To tension a belt, a servo motor slides on its mounting plate. The fitter needs one hand to draw the motor up and the other for the key, so nobody is left to hold nuts behind the plate. This part gives the screws their threads. Datum: the motor's axis, at the floor of a pocket in the mounting plate.

- Screws: four M5 on a 90 mm circle, at 45 degrees, reaching 5 mm past the floor.
- Pocket, in aluminium: 72.4 wide, 79.9 long in the sliding direction, 6 deep, corner radius 4.2.
- Travel: 5.5 mm in all. The part must not turn while the screws are tightened.
- The motor's pulley, 48 across, goes through it during assembly.
- A key for the pulley's set screws comes in from below, 4.5 to 7.5 mm above the floor.

500 a year.

All four threads go into one plate, so nothing has to be held while the motor screws are tightened. S355 gives a strong M5 thread in only 5 mm, one full diameter, and stays below the pocket's rim. The outline is cut by laser, then the holes are drilled and tapped in a jig. Zinc plating stops rust.

The plate is 72 wide, so the pocket's sides guide it with 0.4 mm of play and stop it turning. At 74 long it leaves 5.9 mm, enough for the 5.5 mm of travel. Corners of 4 mm radius follow the pocket.

A 52 mm hole passes the pulley with 2 mm all round. Below it the plate is open, 20 wide, because a closed ring would stand in the set-screw key's way. The bridge above keeps it in one piece.

The model, in CadQuery:

```python
"""Nut plate. About the motor's axis; open below, where the key reaches the pulley's set screws."""

import cadquery as cq

PASS_D = 52
NUT_PLATE_W, NUT_PLATE_H, NUT_PLATE_T, NUT_PLATE_R, NUT_PLATE_GAP = 72, 74, 5, 4, 20  # takes the motor's screws and slides with them
MOTOR_PCD = 90
MOTOR_SCREW = 5

plate = (
    cq.Workplane("XY")
    .box(NUT_PLATE_W, NUT_PLATE_H, NUT_PLATE_T, centered=(True, True, False))
    .edges("|Z")
    .fillet(NUT_PLATE_R)
    .faces(">Z")
    .workplane(origin=(0, 0, NUT_PLATE_T))
    .hole(PASS_D)
    .cut(
        cq.Workplane("XY")
        .center(0, -NUT_PLATE_H / 2)
        .rect(NUT_PLATE_GAP, NUT_PLATE_H)
        .extrude(NUT_PLATE_T)
    )
    .faces(">Z")
    .workplane(origin=(0, 0, NUT_PLATE_T))
    .polarArray(MOTOR_PCD / 2, 45, 360, 4)
    .hole(MOTOR_SCREW)
)

result = plate
```
